- Holds an electric screwdriver upright on a robot's tool slide. The operator must be able to lift it out by hand, but it may not drop when released.
- Screwdriver: Ø32 mm neck, 50 mm long, under a Ø35 mm shoulder that sets its height. Its axis is the datum; it reacts 1.2 N m.
- Support: a flat face 26.3 mm behind the axis, with two M4 screws at ±10 mm and two Ø4 mm dowels at ±4 mm, 14.3 mm below the shoulder.
- Quick release: a bought toggle latch for up to 1 kN, in two feet 28 mm wide on one side. Its M3 holes lie 22, 10, −10 and −18 mm behind the axis, in two rows 22 mm apart.
- From behind, a hex key can reach past the support 20.5 mm to that same side, level with the support's screws.
- Indoor use; 3,000 a year.

Two separate jaws would come apart in the operator's hand. A slit ring stays in one piece: a block of 6061 with a Ø32 mm bore and a 3.2 mm slit toward the latch. The bore sits off centre, so the wall opposite the slit is only 3.7 mm thick and bends as the hinge. The other walls are 8 mm or more.

The torque needs little pull. With two halves and a friction of 0.15, 1.2 / (2 × 0.15 × 0.016) = 250 N is enough, a quarter of what the latch holds.

An M4 screw across the slit, in line with the key's access, is set once. It keeps a light grip, so the screwdriver stays put with the latch open.

The block is 28.6 mm high to carry the 28 mm latch feet, and its top face bears the shoulder. It is sawn from bar, milled and anodised, with threads and dowel holes in the back face and eight M3 threads in the side.

CAD program (build123d, mm):

```python
"""Driver clamp. A slit ring. Its screw is set once, to a grip that keeps the screwdriver from dropping; the toggle clamp draws it tight against the torque.
The screwdriver's axis stands at x = 187, y = 0, and its shoulder rests at z = 25. The support lies toward -x, the latch toward -y."""

import math
from types import SimpleNamespace
from build123d import *

INCH = 25.4
METRIC = {m: SimpleNamespace(pitch=p, clear=c, head=h, key=k, flats=f, high=t) for m, p, c, h, k, f, t in (
    (2, 0.4, 2.4, 3.8, 1.5, 4, 1.4), (3, 0.5, 3.4, 5.5, 2.5, 5.5, 2), (4, 0.7, 4.5, 7, 3, 7, 2.8),
    (5, 0.8, 5.5, 8.5, 4, 8, 3.5), (6, 1, 6.6, 10, 5, 10, 4), (8, 1.25, 8.5, 13, 6, 13, 5.3))}
DOWEL_DEPTH = 6.5
DRIVER_X = 187
DRIVER_NECK = 32
ARM = (132, 1.5 * INCH, 10)
SCREW_PAIR = (-10, 10)
DOWEL_PAIR = (-4, 4)
BRACKET_DOWEL = (4, 12)
END_THREAD = 9.5
UPRIGHT_T = 5 / 16 * INCH
FRONT = ARM[0] + UPRIGHT_T
CARRIAGE = SimpleNamespace(long=34.7, block=21.7, wide=27, high=13, gap=3, holes=(20, 15), thread=3.5)
RAIL_GROOVE = 0.8
RAIL_X = FRONT - RAIL_GROOVE
CARRIAGE_X = RAIL_X + CARRIAGE.high
SADDLE = (1.25 * INCH, 3 / 8 * INCH)  # the support's plate: wide, thick
SADDLE_RECESS = 1
CLAMP_X = CARRIAGE_X - SADDLE_RECESS + SADDLE[1]
CLAMP_Z = (25 - 9 / 8 * INCH, 25)
CLAMP_MIDDLE = sum(CLAMP_Z) / 2
CLAMP_W = 1.75 * INCH
CLAMP_END = DRIVER_X + 24
CLAMP_SLIT = INCH / 8
CLAMP_Y = -2.5  # its middle: the wall opposite the slit is thin, and bends
CLAMP_SIDE = CLAMP_Y - CLAMP_W / 2
PINCH = (-20.5, 35)  # y and length of the screw across the slit
TOGGLE_X = 179
TOGGLE_SCREWS = [(x, y) for x in (-14, -2, 18, 26) for y in (-11, 11)]
TOGGLE_THREAD = 5.5


def broken(profile):
    """A closed profile of (diameter, z) or (diameter, z, chamfer) as (radius, z), with its chamfers cut."""
    corners, points = [Vector(p[0] / 2, p[1]) for p in profile], []
    for k, (p, here) in enumerate(zip(profile, corners)):
        sides = (corners[k - 1], corners[(k + 1) % len(corners)])
        points += [here + (side - here).normalized() * p[2] for side in sides] if len(p) > 2 else [here]
    return [(p.X, p.Y) for p in points]


def turned(profile, blends=()):
    """Blends round square corners of the profile: (diameter, z, radius)."""
    with BuildPart() as piece:
        with BuildSketch(Plane.XZ) as section:
            with BuildLine():
                Polyline(*broken(profile), close=True)
            make_face()
            for d, z, radius in blends:
                fillet(section.vertices().sort_by_distance((d / 2, z))[0], radius)
        revolve(axis=Axis.Z)
    return piece.part


def drill_depth(m, thread):
    return thread + 2 * METRIC[m].pitch


def blind(d, depth, mouth=2, point=140):
    """A drilled hole that goes down from z = 0 and ends in the drill's point."""
    return turned([(0, mouth), (d, mouth), (d, -depth), (0, -depth - d / 2 / math.tan(math.radians(point / 2)))])


def tapped(m, thread):
    core, depth = m - METRIC[m].pitch, drill_depth(m, thread)
    return turned([(0, 1), (m, 1), (m, -thread), (core, -thread), (core, -depth), (0, -depth - core / 2 * math.tan(math.radians(20)))])


UP = (Align.CENTER, Align.CENTER, Align.MIN)


def end_holes(x, z, way, m=4, pair=SCREW_PAIR, dowels=DOWEL_PAIR):
    """Two threads and two reamed holes in an end face that looks along way"""
    with BuildPart() as holes:
        with Locations(*[(x, y, z) for y in pair]):
            add(tapped(m, END_THREAD), rotation=(0, 90 * way, 0))
        for y in dowels:
            with Locations((x, y, z)):
                add(blind(BRACKET_DOWEL[0], DOWEL_DEPTH), rotation=(0, 90 * way, 0))
    return holes.part


def toggle_holes():
    return [(TOGGLE_X + x, CLAMP_SIDE, CLAMP_MIDDLE + y) for x, y in TOGGLE_SCREWS]


(low, high), (pinch_y, pinch) = CLAMP_Z, PINCH
with BuildPart() as piece:
    with BuildSketch(Plane.XY.offset(low)):
        with Locations((CLAMP_X, CLAMP_Y)):
            Rectangle(CLAMP_END - CLAMP_X, CLAMP_W, align=(Align.MIN, Align.CENTER))
        with Locations((DRIVER_X, 0)):
            Circle(DRIVER_NECK / 2, mode=Mode.SUBTRACT)
            Rectangle(CLAMP_SLIT, CLAMP_W, align=(Align.CENTER, Align.MAX), mode=Mode.SUBTRACT)
    extrude(amount=high - low)
    add(end_holes(CLAMP_X, CLAMP_MIDDLE, -1), mode=Mode.SUBTRACT)
    with Locations((CLAMP_X, pinch_y, CLAMP_MIDDLE)):
        add(tapped(4, pinch + 1), rotation=(0, -90, 0), mode=Mode.SUBTRACT)
        Cylinder(METRIC[4].clear / 2, DRIVER_X - CLAMP_X, rotation=(0, 90, 0), align=UP, mode=Mode.SUBTRACT)
    with Locations(*toggle_holes()):
        add(tapped(3, TOGGLE_THREAD), rotation=(90, 0, 0), mode=Mode.SUBTRACT)

result = piece.part
```
